Cross beam of a laser cutter: the cutting head runs along it while the beam itself runs front to back. 300 a year.

Datum: the beam's middle; plus is to the right, seen from the front.

- It stands on a plate at each end, borne at ±580 mm, with M5 threads at ±520 and ±565.
- On top, 40 mm above those plates: a 15 mm rail with 24 M3 screws at 40 mm pitch, reaching 4.5 mm in. End stops with M4 studs at ±491.9.
- Drive brackets on top, on M5 screws at ±580 and ±597.
- On the rear face: a cable trough on M4 screws at −450, −170 and 110, 1 mm below the middle, and a switch on M3 screws at 476.5 and 487.5, 2.5 mm above it.
- Rail 1.0 kg, head 0.8 kg, trough with its cable chain 0.8 kg. Sag at most 0.2 mm.
- It is accelerated all day, so weight counts.

A closed box resists bending and twist for little weight, and a small die for 6063 is affordable at this volume. The section is 40 x 40 mm and 1,210 long, about 2.3 kg. The side walls are 4 mm. Top and bottom are 6 mm, so the rail's screws find 4.5 mm of thread.

The second moment of area is about 155,000 mm⁴. Over 1,160 mm the beam and rail, 32 N, sag 0.06 mm, the head at the middle adds 0.02 mm and the trough about as much. That is about half of what is allowed.

The beam is bolted down through its own floor. At ±520 and ±565 the top has 9 mm holes that let an M5 head pass, and the floor has 5.5 mm holes on which it bears. No outer flange is needed.

After sawing, all holes are drilled and tapped in a jig. The rear threads go through one wall only.

The part in CadQuery (millimetres):

```python
"""Gantry beam."""

import cadquery as cq

CLEAR = {3: 3.4, 4: 4.5, 5: 5.5, 6: 6.6, 8: 9}  # ISO 273, medium
RAIL_PITCH = 40
BLOCK_L = 58.8
BLOCK_H = 16
BUFFER = 15  # rubber end stops, across and high
T = 1.5
X_TRAVEL = 900
OVERRUN = 5  # from each end of the travel, where the switches trip, to the stop
BEAM, BEAM_HALF, BEAM_Z, BEAM_WALLS = 40, 605, 778, (4, 6)
BEAM_TOP = BEAM_Z + BEAM
BEAM_FEET, BRACKET_SCREWS = (520, 565), (580, 597)  # through the beam's floor; into its top
X_RAIL_HOLES = 24
X_BUFFER = (X_TRAVEL + BLOCK_L + BUFFER) / 2 + OVERRUN
CARRIAGE_Z = BEAM_TOP + BLOCK_H
TRAY_SCREWS = (-450, -170, 110)
TRAY_SCREW_Z = 797
SENSOR_HOLES = 11
SENSOR_BACK = 30
SENSE = 2
CARRIAGE_HALF = 32
X_SENSOR_Z = CARRIAGE_Z - T - SENSE - SENSOR_BACK
X_SENSOR = X_TRAVEL / 2 + CARRIAGE_HALF
SIDES = (-1, 1)


def row(count, pitch):
    return [(k - (count - 1) / 2) * pitch for k in range(count)]


middle = BEAM_Z + BEAM / 2
top = cq.Workplane("XY", origin=(0, 0, BEAM / 2))
side = cq.Workplane("XZ", origin=(0, BEAM / 2, 0))

bore = (
    cq.Workplane("XY")
    .box(2 * BEAM_HALF, BEAM - 2 * BEAM_WALLS[0], BEAM - 2 * BEAM_WALLS[1])
    .edges("|X")
    .fillet(2)
)
beam = cq.Workplane("XY").box(2 * BEAM_HALF, BEAM, BEAM).edges("|X").fillet(1).cut(bore)

beam = (
    beam.copyWorkplane(top)
    .pushPoints([(x, 0) for x in row(X_RAIL_HOLES, RAIL_PITCH)])
    .hole(3, BEAM / 2)
    .pushPoints([(s * X_BUFFER, 0) for s in SIDES])
    .hole(4, BEAM / 2)
    .pushPoints([(s * x, 0) for s in SIDES for x in BRACKET_SCREWS])
    .hole(5, BEAM / 2)
    .pushPoints([(s * x, 0) for s in SIDES for x in BEAM_FEET])
    .cboreHole(CLEAR[5], CLEAR[8], BEAM / 2, BEAM)  # the head passes the top and bears on the floor
)

beam = (
    beam.copyWorkplane(side)
    .pushPoints([(x, TRAY_SCREW_Z - middle) for x in TRAY_SCREWS])
    .circle(4 / 2)
    .cutBlind(BEAM / 2)
    .copyWorkplane(side)
    .pushPoints([(X_SENSOR + x, X_SENSOR_Z - middle) for x in row(2, SENSOR_HOLES)])
    .circle(3 / 2)
    .cutBlind(BEAM / 2)
)

result = beam
```
